A tool plate is bolted to a robot's flange and has to sit on its axis. Both parts have a round recess 63 across in the faces that meet: 6 deep in the flange, 5 deep in the plate. Please design the piece that goes between them.

With the joint face as 0, it may use the space from −6 to +5. The two faces must close on each other completely. Nothing else lies in the recesses.

Six M8 screws on a 100 circle clamp the joint and carry the 50 kg load by friction. A dowel sets the angle. So this piece only guides the plate while it is put on, and must come out again by hand. The place is dry and indoors. Integrators fit one to each arm, 1,000 a year in all.

The screws carry the load, so a light ring is enough. It is turned from 6061 tube, which leaves little to cut from the bore.

The outside is 62.96. That gives 0.04 of play in either recess, which centres the plate closely and still lets the ring come out by hand.

The two recesses are 11 deep together and the ring is 10.8 long. It rests on the flange's floor at −6 and ends at +4.8, which leaves 0.2. Its length must be held to +0/−0.2: then it can't keep the faces apart, even if each recess is 0.1 too shallow.

The bore of 48 leaves a wall of about 7.5, stiff enough to stay round when it is chucked and to take a knock from the plate. All four edges have 0.5 chamfers, which lead the ring into the flange and the plate onto the ring.

CAD program (CadQuery, mm):

```python
"""Centring ring. z points from the flange to the plate, and the joint face lies at z = FLANGE, not at 0."""

import cadquery as cq

FLANGE = 175
PLAY = 0.04  # comes off a pilot or a shaft

result = (
    cq.Workplane("XY", origin=(0, 0, FLANGE - 6))
    .circle(31.5 - PLAY / 2)
    .circle(24)
    .extrude(6 + 4.8)
    .edges("%CIRCLE")
    .chamfer(0.5)
)
```
